Under a router's gantry hangs a long sheet-metal hood with a blade on its rear wall, which sweeps cut parts off the table. Two air cylinders behind the hood raise and lower it. This part joins the hood to one cylinder.

Datum: the hood's top face, on its long centreline, at this cylinder's middle.
- Hood: flat steel top, 80 mm wide, 2 mm thick.
- Blade: its middle plane is 43 mm behind the datum.
- Cylinder's end plate: 44 x 110 mm, its lower face 25 mm below the datum, centred 164 mm behind it. It has two M6 threads 22 mm to each side, open from below.
- Room: a funnel on the hood begins 50 mm to one side.
- Load: 480 N upward at the blade if it lands on a part.
- 240 a year, in wood dust.

The cylinder's plate sits lower than the hood's top, so the arm has to step down on its way back. A strip of 5 mm S235, laser-cut and folded twice by 45 degrees, does that in one piece and can be welded to the hood.

The front 70 mm lie flat on the hood. The strip then drops 30 mm, which puts its upper face 25 mm below the hood's top, where the cylinder's plate rests on it. Two 6.6 mm holes take M6 screws from below.

The worst case is a blade landing on a part. At the front edge of the cylinder's plate the lever is 142 − 43 = 99 mm, so the moment is 480 x 99 = 47.5 N m. A section of 80 x 5 mm has a modulus of 333 mm³ and sees 143 MPa, below S235's yield. At 80 mm wide the arm also stays 10 mm clear of the funnel.

The model, in CadQuery:

```python
"""Pusher arm."""

import math

import cadquery as cq

BRACKET = 5
PAD = 10
SEAT_T = 5
CLEARANCE = {3: 3.4, 4: 4.5, 5: 5.5, 6: 6.6, 8: 9, 10: 11, 12: 13.5}
ZONE_W = 650
BEAM = (150, 250, 8)
X_SEAT = 1910
BEAM_FRONT = X_SEAT + SEAT_T + PAD
BEAM_BACK = BEAM_FRONT + BEAM[0]
HOOD = (80, 2 * ZONE_W, 75)
HOOD_X = 1955
PUSHER_STROKE = 75
PUSHER_ARM_W = 80
PUSHER_ARM_DROP = 30
GUIDE_BODY = (112, 38 + PUSHER_STROKE, 48)
GUIDE_PLATE_SCREWS = [(0, -22), (0, 22)]
HANGER = (80, 140, 20)
PUSHER_X = BEAM_BACK + HANGER[2] + GUIDE_BODY[2] / 2

half, reach, drop = HOOD[0] / 2, PUSHER_X - HOOD_X, PUSHER_ARM_DROP
line = [(10 - half, 0), (half + 10, 0), (half + 10 + drop, -drop), (reach + GUIDE_BODY[2] / 2, -drop)]

# the upper side of the sheet, mitred at the two 45 degree bends
shift = BRACKET * math.tan(math.radians(22.5))
other = [(x + dx, z + BRACKET) for (x, z), dx in zip(line, (0, shift, shift, 0))]

part = cq.Workplane("XZ").polyline(line + other[::-1]).close().extrude(PUSHER_ARM_W / 2, both=True)

# bent with an inside radius of the sheet's thickness
for (x, z), radius in [
    (line[1], BRACKET),
    (other[1], 2 * BRACKET),
    (other[2], BRACKET),
    (line[2], 2 * BRACKET),
]:
    part = part.edges("|Y").edges(cq.selectors.NearestToPointSelector((x, 0, z))).fillet(radius)

result = (
    part.copyWorkplane(cq.Workplane("XY", origin=(reach, 0, BRACKET - drop)))
    .pushPoints(GUIDE_PLATE_SCREWS)
    .hole(CLEARANCE[6], BRACKET)
)
```
